Once a servo motor's stator is wound, each slot still has an open mouth and an empty lane between its two coils. One piece per slot has to close the mouth and keep the coils apart.
- Distances are from the motor's axis along the slot's middle. The mouth is 3.2 mm wide and opens into the slot at 39.2. The lined floor is at 54.9.
- Beside the mouth lie two film lips, 0.25 mm thick, that slope 15° toward the axis as they leave the middle. The piece can rest on them.
- The lane is 3.2 mm wide. Near the mouth the first turns reach to 6.5 mm from the middle of their tooth.
- The film is 61 mm long and must be covered over its whole length.
- The rotor turns at a radius of 36.3.
- It slides in from the end, then varnish bonds it. The wires run above 100 °C.
- Twelve slots a motor, 240,000 pieces a year.

One T-shaped section does both jobs, so the wedge is cut from a profile. Glass-filled PA6 is stiff enough to be pushed 65 mm down a slot. The plain grade burns, so the profile is ordered in a flame-retardant one, rated V0.

The head is 0.8 mm thick and about 7 mm wide. It rests on the two film lips and follows their 15° slope. It begins 6.9 mm from the tooth's middle, which leaves 0.4 mm to the first turns. A rib 3.0 mm wide drops into the 3.2 mm mouth and keeps the head from sliding sideways. It ends 39.0 mm from the axis, well clear of the rotor.

The blade is also 0.8 mm thick and stops 0.25 mm above the lined floor, so it parts the coils down the whole slot without jamming. At 65 mm the wedge covers the film and stands out 2 mm at each end.

CAD program (CadQuery, mm):

```python
"""Slot wedge. It goes into the needle's lane after winding, closes the slot and parts its two coils."""

import math
import cadquery as cq

DRAFT = 1
TEETH = 12
TOOTH_TIP, TOOTH_ROOT = 38.3, 53.3  # from the axis, along the tooth
SLOT_MOUTH = 3.2
LINER_T = 0.25
WEDGE_HEAD, WEDGE_T, WEDGE_L = 6.9, 0.8, 65  # where its head begins, from the tooth's middle; thickness; length


def polar(radius, angle):
    return radius * math.cos(math.radians(angle)), radius * math.sin(math.radians(angle))


def turned_by(point, angle):
    c, s = polar(1, angle)
    return point[0] * c - point[1] * s, point[0] * s + point[1] * c, *point[2:]


def lean(height, angle=DRAFT):
    return height * math.tan(math.radians(angle))


def prism(points, length):
    """A prism from corners (x, y) or (x, y, radius)."""
    body = cq.Workplane("XY").polyline([p[:2] for p in points]).close().extrude(length)
    for radius in sorted({p[2] for p in points if len(p) > 2 and p[2]}):
        spots = [p[:2] for p in points if len(p) > 2 and p[2] == radius]
        body = (
            body.edges("|Z")
            .filter(lambda e: any(math.dist(e.Center().toTuple()[:2], s) < 1e-4 for s in spots))
            .fillet(radius)
        )
    return body


HALF_SLOT = 180 / TEETH


def mirrored(points):
    return [(p[0], -p[1], *p[2:]) for p in points[::-1]]


def wedge_corners():
    """A head that lies on the liner's two lips with a rib in the mouth, and a blade down to the slot's floor."""
    lip, mouth, floor = TOOTH_TIP + LINER_T, SLOT_MOUTH / 2 - 0.1, (TOOTH_ROOT - LINER_T) / math.cos(math.radians(HALF_SLOT)) - 0.25
    under, over = (turned_by((x, WEDGE_HEAD), -HALF_SLOT)[:2] for x in (lip, lip + WEDGE_T))
    step, root = (x + lean(-y - inward, HALF_SLOT) for (x, y), inward in ((under, mouth), (over, WEDGE_T / 2)))
    side = [(step - 0.5, -mouth), (step, -mouth), under, (*over, 0.3), (root, -WEDGE_T / 2, 0.4), (floor, -WEDGE_T / 2, 0.3)]
    return side + mirrored(side)


result = prism(wedge_corners(), WEDGE_L)
```
